- Closes the driven end of a scrubbing brush's hood, and holds bearing housing and motor in line.
- Datum: the brush's axis; y rear, z up, mm.
- Hood: end face from y -41 to 74 and z -23.5 to 43, its top front corner rounded to radius 43 and its underside stepping up to z -3 behind y 41, with M4 threads at (33,30), (69,38) and (69,3).
- Bearing housing on the inner face: Ø44, three M4 threads on radius 18, one at the top. Its Ø28 bearing lies flush with this face and must not creep out. A Ø12 shaft with a Ø20 clip passes through.
- Motor on the inner face at (54,76): Ø57, centring collar Ø25, four M4 threads on radius 19, the first 10° above the y direction. It needs 3 mm of travel to tension a belt, which pulls up to 153 N.
- Belt guard on the outer face: M3 screws at (-35,10) and (41,10).
- Constant water, detergent and grit. Needed: 2,000 a year.

Shaft, motor and hood must keep their places to each other, and all of them meet one plane. A single flat plate does it, laser cut from 3.04 mm stainless 304, since it lives in dirty water. Tumbling takes the edges off.

The shaft's hole is 24 mm. That clears the 20 mm clip, and still covers 2 mm of the bearing's outer ring all round, so the plate itself keeps the bearing in.

For the belt, collar hole and screw holes become slots 3 mm longer than wide, all parallel to the line between shaft and motor, 54.6° above the horizontal. The collar's slot is 25.2 mm wide, so the motor slides along that line and can't wander sideways.

The lower outline follows the hood, and a lobe 58 mm wide rises round the motor. The guard carries little load, so its M3 screws go into threads cut in the plate, about six turns each.

CAD program (CadQuery, mm):

```python
"""Drive plate. Here the brush's axis lies at y -114, z 61; the inner face is at x 214, and the outer face looks to +x."""

from math import atan2, cos, degrees, radians, sin
import cadquery as cq

PLATE = 3.04
CLEAR = {3: 3.4, 4: 4.5, 5: 5.5, 6: 6.6, 8: 8.4, 10: 10.5}  # ISO 273 clearance holes


def grid(us, vs):
    vs = list(vs)
    return [(u, v) for u in us for v in vs]


def polar(r, angle, centre=(0, 0)):
    return (centre[0] + r * cos(radians(angle)), centre[1] + r * sin(radians(angle)))


ROLLER_Y = -114
ROLLER_Z = 61
HOOD_X = (-223, 214)
HOOD_R = 39
HOOD_TOP = 104
HOOD_FLOOR = 58
PORTS = [(-81, 91), (-45, 99), (-45, 64)]
RAMP = (-28, 7)
LIP_BOSS = 7
MOTOR_AT = (-60, 137)
TENSION = 3
BELT_ANGLE = degrees(atan2(MOTOR_AT[1] - ROLLER_Z, MOTOR_AT[0] - ROLLER_Y))
GUARD_SCREWS = grid((-149, -73), (71,))
MOTOR_SCREWS = [polar(19, a, MOTOR_AT) for a in (10, 100, 190, 280)]
HOUSING_SCREWS = [polar(18, a, (ROLLER_Y, ROLLER_Z)) for a in (90, 210, 330)]

HOOD_FRONT = ROLLER_Y - HOOD_R - 2
LIP_AT = polar(HOOD_R + LIP_BOSS / 2, RAMP[0], (ROLLER_Y, ROLLER_Z))

rear, heel, sole = PORTS[1][0] + 6.5, LIP_AT[0] + LIP_BOSS / 2 + 0.5, LIP_AT[1] - LIP_BOSS / 2
(y, z), r = MOTOR_AT, 29

# corners (y, z, radius)
corners = [
    (HOOD_FRONT, sole, 3),
    (heel, sole, 3),
    (heel, HOOD_FLOOR + 0.3, 2),
    (rear, HOOD_FLOOR + 0.3, 4),
    (rear, HOOD_TOP + 6, 6),
    (y + r, z - 12, 6),
    (y + r, z + r, r - 1),
    (y - r, z + r, r - 1),
    (y - r, HOOD_TOP + 1, 5),
    (HOOD_FRONT, HOOD_TOP + 1, HOOD_R + 3),
]

plate = (
    cq.Workplane("YZ", origin=(HOOD_X[1], 0, 0))
    .polyline([(u, v) for u, v, _ in corners])
    .close()
    .extrude(PLATE)
)
for u, v, radius in corners:
    corner = cq.selectors.NearestToPointSelector((HOOD_X[1] + PLATE / 2, u, v))
    plate = plate.edges("|X").edges(corner).fillet(radius)

plate = (
    plate
    .pushPoints(PORTS + HOUSING_SCREWS).circle(CLEAR[4] / 2).cutBlind(PLATE)
    .pushPoints([(ROLLER_Y, ROLLER_Z)]).circle(24 / 2).cutBlind(PLATE)
    .pushPoints(GUARD_SCREWS).circle(3 / 2).cutBlind(PLATE)
    .pushPoints([MOTOR_AT]).slot2D(25.2 + TENSION, 25.2, BELT_ANGLE).cutBlind(PLATE)
    .pushPoints(MOTOR_SCREWS).slot2D(CLEAR[4] + TENSION, CLEAR[4], BELT_ANGLE).cutBlind(PLATE)
)

result = plate
```
